On each side of a small walking robot one rod couples a front and a rear leg, so that both swing together. Sixty are needed a year.

All three pivots are vertical M3 bolts in one line. Taking the front leg's as zero, the drive's pivot is at 25.5 mm and the rear leg's at 165 mm. The leg bolts turn in the rod, which is kept at its height by 6 mm sleeves above and below. The drive's bolt is clamped to it, between a 7 mm flange below and a 5.5 mm nut above.

If a foot is held while the servo stalls, the drive pushes or pulls with 14 N. Both rods of a robot must have the same pitch, or the legs won't stand parallel. It should be light, cheap and easy to replace.

The rod only pushes and pulls, so the question is whether it buckles between the drive and the rear leg, 139.5 mm. Pine strip of 10 x 3 mm has 10 x 3³/12 = 22.5 mm⁴, and with a modulus of 9,000 N/mm² it buckles at π² x 9,000 x 22.5/139.5² = 103 N, seven times the load.

The 10 mm width also carries the 7 mm flange fully and leaves 3.4 mm of wood on each side of the holes. The length is 175 mm, 5 mm past each end pivot, so the ends have the same 3.4 mm.

All three holes are 3.2 mm: a free fit for the leg bolts, and the same drill for the clamped one. They are drilled in a jig after sawing, which gives both rods the same pitch. The piece is symmetrical about its middle plane, so one kind serves left and right.

The part in CadQuery (millimetres):

```python
"""Side link. Origin midway between the two leg pivots, underside on z = 0; the front leg's pivot is at x = -82.5."""

import cadquery as cq

STRIP_T = 3
BAR_W = 10
PIVOT_HOLE = 3.2
HIP_Y = 82.5
SWING_Y = -57
LINK_L = 175

result = (
    cq.Workplane("XY")
    .rect(LINK_L, BAR_W)
    .pushPoints([(x, 0) for x in (-HIP_Y, SWING_Y, HIP_Y)])
    .circle(PIVOT_HOLE / 2)
    .extrude(STRIP_T)
)
```
